Across the shin of a left powered ankle brace, this plate takes the leg's forward push, at most 360 N at 263 mm above the ankle axis, through a 5 mm pad, and carries a fork with a 250 N pull, nearly straight down, on a pin 111 mm ahead of that axis and 276 above it. The fork seats about 86 mm ahead on two 9.1 mm nuts at heights 266 and 284, and 50 mm straps are riveted on 10 mm ahead at the outer side and 29 ahead at the inner, 67 and 65 mm off the middle. The calf shell guides it fore and aft over 20 mm in two side grooves, 2.4 mm deep and 125.8 mm across at the cuff, from a ledge at 190 to a lintel at 304 that rises outward at 30°. The grooves' outer walls are lips, which at the cuff start 16 mm ahead of the axis; the one at the leg's outer side has a notch for the strap's flat, open in front, that ends 3 mm behind the axis and runs from 241 to 289 high. Six plates are needed a year.

The plate works as a drawer that must not tip when its fork is pulled. I sinter it in PA12, 7 mm thick in front where the fork and the shin load it, and thinning to 2 mm wings that run in the grooves with 0.4 mm of play a side.

The fork's pin overhangs far forward. So each wing's foot has a runner on the ledge that reaches 36 mm ahead of the axis, while the wing ends 8 mm behind it. On that 44 mm base the lintel holds 250 × 75 / 44 = 430 N; let right out, the plate may tip and needs a test. The wings' top edges slope at 30° like the lintel, which presses them outward, and have 0.7 mm of play in height because both faces stay as sintered.

Inside, a 24 mm wide relief lets the pad give way over the shin's crest; along its sides it thins the wall to about 5 mm, and to under 4 at the lower edge. An arch of R46 blunts that edge. Flats carry the strap rivets, and the inner rivet heads and nut flanges are sunk.

The model, in CadQuery:

```python
"""Left shin plate."""

import math
import cadquery as cq

LEFT, RIGHT = -1, 1  # the sign of y on a leg's outer side
SHANK_WALL = 4.5
CALF_X, CUFF_R = 10, 65
SHANK_ROWS = [  # z, shin x, calf radius
    (20, -44, 41), (60, -46, 41), (100, -48, 42.5), (135, -51, 47), (170, -57, 54), (205, -70, 62.5),
    (230, -80, CUFF_R), (260, -84, CUFF_R), (325, -89, CUFF_R)]
SHANK_TOP = [(-100, 292), (-87, 297), (-72, 305), (-55, 314), (-35, 319), (0, 318), (30, 314), (55, 312), (85, 312)]
LIP_X, LIP_T, LAP_PLAY = -16, 2.1, 0.4
SHIN_WINDOW = [(-95, 231), (-79, 227), (-67, 220), (-56, 207), (-45, 196), (-28, 187)]  # the shin plate's lower edge
SHIN_WALL, CREST_RELIEF_W = 7, 24
SHIN_ARCH_R, SHIN_ARCH_Z = 46, 180  # seen from the front, an arch blunts the inside of that edge, which faces the shin
LEDGE_Z, LINTEL_Z, WING_END, TAKE_UP, STRAP_FLAT = 190, 304, 8, 6, (14, 44)
LINTEL_PLAY = 0.7  # wing and pocket are both left as sintered, each within 0.32
DOVETAIL, RUNNER_X, RUNNER_TOP, RUNNER_INSET = 30, -36, 230, 0.1
SHIN_PAD_W = 60
FLANGE_T = 1.8
NUT_SEAT_D = 9
NUT_FLANGE_D = 15
EDGE = 0.3  # lead-in chamfers
FORK_W = 16
ANCHOR_FORK = dict(ends=(-17, 17), screws=(-12, 6))
SEAT_WALL = 5
SHIN_SEAT = (-86.5, 278, 185)
STRAP_T = 2
CALF_STRAP_W = 50
RIVET_D = 3
RIVET_CAP_D = 8
RIVET_WALL = 4
CALF_BAND_Z, CALF_TONGUE_Z, CALF_TONGUE_X = 261, 265, -18
CALF_BAND_TAIL = 47  # the band's straight run past the back of the cuff's bend
RIVET_FROM_END = 8


def row_at(rows, z):
    """The row at a height, on curves through the given ones that never overshoot."""
    rates = [[(v - u) / (b[0] - a[0]) for u, v in zip(a, b)] for a, b in zip(rows, rows[1:])]
    slopes = [rates[0], *([2 * p * q / (p + q) if p * q > 0 else 0 for p, q in zip(a, b)] for a, b in zip(rates, rates[1:])), rates[-1]]
    k = min(sum(r[0] <= z for r in rows) - 1, len(rows) - 2)
    h = rows[k + 1][0] - rows[k][0]
    t = (z - rows[k][0]) / h
    return [(1 + 2 * t) * (1 - t) ** 2 * a + t * (1 - t) ** 2 * h * p + t * t * (3 - 2 * t) * b + t * t * (t - 1) * h * q
            for a, b, p, q in zip(rows[k], rows[k + 1], slopes[k], slopes[k + 1])]


def eased(rows, count, low=None, high=None):
    """Rows at even steps of height, from the first or low to the last or high."""
    low, high = low or rows[0][0], high or rows[-1][0]
    return [row_at(rows, low + (high - low) * i / (count - 1)) for i in range(count)]


def quarter(start, middle, end):
    """A quarter of a circle, as a spline."""
    arc = cq.Edge.makeThreePointArc(cq.Vector(*start), cq.Vector(*middle), cq.Vector(*end))
    return arc.transformGeometry(cq.Matrix())


def trough(z, crown, radius, end):
    """Half a circle with its crown on the x axis, and straight sides that run to x = end."""
    x = crown + radius
    d = radius * math.sqrt(0.5)
    corners = [cq.Vector(*p) for p in ((x, radius, z), (end, radius, z), (end, -radius, z), (x, -radius, z))]
    return cq.Wire.assembleEdges([
        quarter((x, -radius, z), (x - d, -d, z), (crown, 0, z)),
        quarter((crown, 0, z), (x - d, d, z), (x, radius, z)),
        *(cq.Edge.makeLine(a, b) for a, b in zip(corners, corners[1:]))])


def loft(wires):
    """A smooth solid through the wires."""
    return cq.Workplane(obj=cq.Solid.makeLoft(wires))


def turned(points):
    """A half section (radius, z) revolved about z."""
    return cq.Workplane("XZ").polyline(points).close().revolve(360, (0, 0), (0, 1)).val()


def rise(way):
    """The unit vector in a leg's side view at that angle from +x."""
    return (math.cos(math.radians(way)), 0, math.sin(math.radians(way)))


def rounded(width, height, radius):
    """A rectangle with rounded corners."""
    return cq.Sketch().rect(width, height).vertices().fillet(radius)


# the fork's seat: z out of the shell, y along the pin
SHIN = cq.Plane(origin=(SHIN_SEAT[0], 0, SHIN_SEAT[1]), xDir=rise(SHIN_SEAT[2] - 90), normal=rise(SHIN_SEAT[2]))
SHIN_NUTS = [cq.Location(SHIN) * cq.Location((x, 0, -SEAT_WALL)) for x in ANCHOR_FORK["screws"]]
TONGUE_FLAT = cq.Plane(  # the flat under the tongue stands clear in a notch of the lip
    origin=(CALF_TONGUE_X + RIVET_FROM_END, LEFT * (CUFF_R + STRAP_T), CALF_TONGUE_Z), xDir=(1, 0, 0), normal=(0, LEFT, 0))
BAND_FLAT = cq.Plane(
    origin=(CALF_X - CALF_BAND_TAIL + RIVET_FROM_END, RIGHT * CUFF_R, CALF_BAND_Z), xDir=(-1, 0, 0), normal=(0, RIGHT, 0))
# Rivet seats on the shin plate, under the straps.
CUFF_RIVETS = [cq.Location(flat) * cq.Location((0, y * CALF_STRAP_W / 4, 0)) for flat in (BAND_FLAT, TONGUE_FLAT) for y in (-1, 1)]


def nut_fixing(wall=SEAT_WALL, seat_d=NUT_SEAT_D, flange_d=NUT_FLANGE_D):
    """A flanged nut's hole, and the spot face that sinks its flange inside the shell"""
    hole, flange = seat_d / 2, flange_d / 2 + 0.4
    return turned([(0, wall + 1), (hole, wall + 1), (hole, EDGE), (hole + EDGE, 0), (flange, 0), (flange, -8), (0, -8)])


def rivet_fixing():
    """A rivet's hole, and the spot face that sinks its inner head"""
    hole, cap = RIVET_D / 2 + 0.2, RIVET_CAP_D / 2 + 0.4
    return turned([(0, 1), (hole, 1), (hole, -RIVET_WALL), (cap, -RIVET_WALL), (cap, -12), (0, -12)])


def above_rim():
    """All that lies over the cuff's top edge."""
    return (
        cq.Workplane("XZ")
        .moveTo(*SHANK_TOP[0])
        .spline(SHANK_TOP[1:], includeCurrent=True)
        .lineTo(SHANK_TOP[-1][0], 340)
        .lineTo(SHANK_TOP[0][0], 340)
        .close()
        .extrude(80, both=True)
    )


def above_wing(x, z, hand):
    """All that lies behind x and over one dovetail, which rises outward from the height z at the cuff's inside"""
    slope = math.tan(math.radians(DOVETAIL))
    outline = (
        cq.Workplane("XZ", origin=(0, hand * (CUFF_R - 2 * SHANK_WALL), 0))
        .moveTo(x + CUFF_R, z - SHANK_WALL * slope + CUFF_R / 2)
        .rect(2 * CUFF_R, CUFF_R)
        .val()
    )
    outline = outline.fillet2D(3, outline.Vertices())
    return cq.Solid.extrudeLinear(outline, [], cq.Vector(0, hand, slope) * (3 * SHANK_WALL))


def make_left_shin_plate():
    """The front of the cuff, which takes the leg's forward push."""
    rows = eased(SHANK_ROWS, 12, LEDGE_Z)
    runner = lambda z: RUNNER_X + (LIP_X - RUNNER_X) * (z - LEDGE_Z) / (RUNNER_TOP - LEDGE_Z)

    plate = loft([trough(z, shin, r - LIP_T - LAP_PLAY, WING_END) for z, shin, r in rows])
    plate = plate.union(loft([  # the runners
        cq.Workplane("XY", origin=(runner(z) / 2, 0, z)).rect(-runner(z), 2 * (r - LIP_T - LAP_PLAY - RUNNER_INSET)).val()
        for z, _, r in eased(SHANK_ROWS, 6, LEDGE_Z, RUNNER_TOP)]))

    # The flat under the fork
    ends = ANCHOR_FORK["ends"]
    plate = plate.union(
        cq.Workplane(SHIN).center(sum(ends) / 2, 0).placeSketch(rounded(ends[1] - ends[0] + 1, FORK_W + 1, 1)).extrude(-SEAT_WALL))
    for flat in (TONGUE_FLAT, BAND_FLAT):  # flats under the straps' rivets
        plate = plate.union(cq.Workplane(flat).placeSketch(rounded(*STRAP_FLAT, 3)).extrude(-2 * RIVET_WALL))

    plate = plate.cut(loft([trough(z, shin + SHIN_WALL, r - SHANK_WALL, WING_END + 5) for z, shin, r in rows]))
    plate = plate.cut(  # lets the pad give way over the shin's crest
        cq.Workplane(SHIN).workplane(offset=-SEAT_WALL - FLANGE_T - EDGE).rect(2 * SHIN_PAD_W, CREST_RELIEF_W).extrude(-10))

    plate = plate.cut(above_rim())
    for hand in (LEFT, RIGHT):  # the wings' top edges, which pass under the lintels
        plate = plate.cut(cq.Workplane(obj=above_wing(LIP_X - TAKE_UP, LINTEL_Z - LINTEL_PLAY, hand)))
    plate = plate.cut(
        cq.Workplane("XZ")
        .moveTo(*SHIN_WINDOW[0])
        .spline(SHIN_WINDOW[1:], includeCurrent=True)
        .lineTo(SHIN_WINDOW[0][0], SHIN_WINDOW[-1][1])
        .close()
        .extrude(80, both=True)
    )
    plate = plate.cut(  # blunts the lower edge inside
        cq.Workplane("YZ").center(0, SHIN_ARCH_Z).circle(SHIN_ARCH_R).extrude(SHIN_WINDOW[0][0]))

    for fixing, places in ((nut_fixing(), SHIN_NUTS), (rivet_fixing(), CUFF_RIVETS)):
        for place in places:
            plate = plate.cut(cq.Workplane(obj=fixing.moved(place)))
    return plate


result = make_left_shin_plate()
```
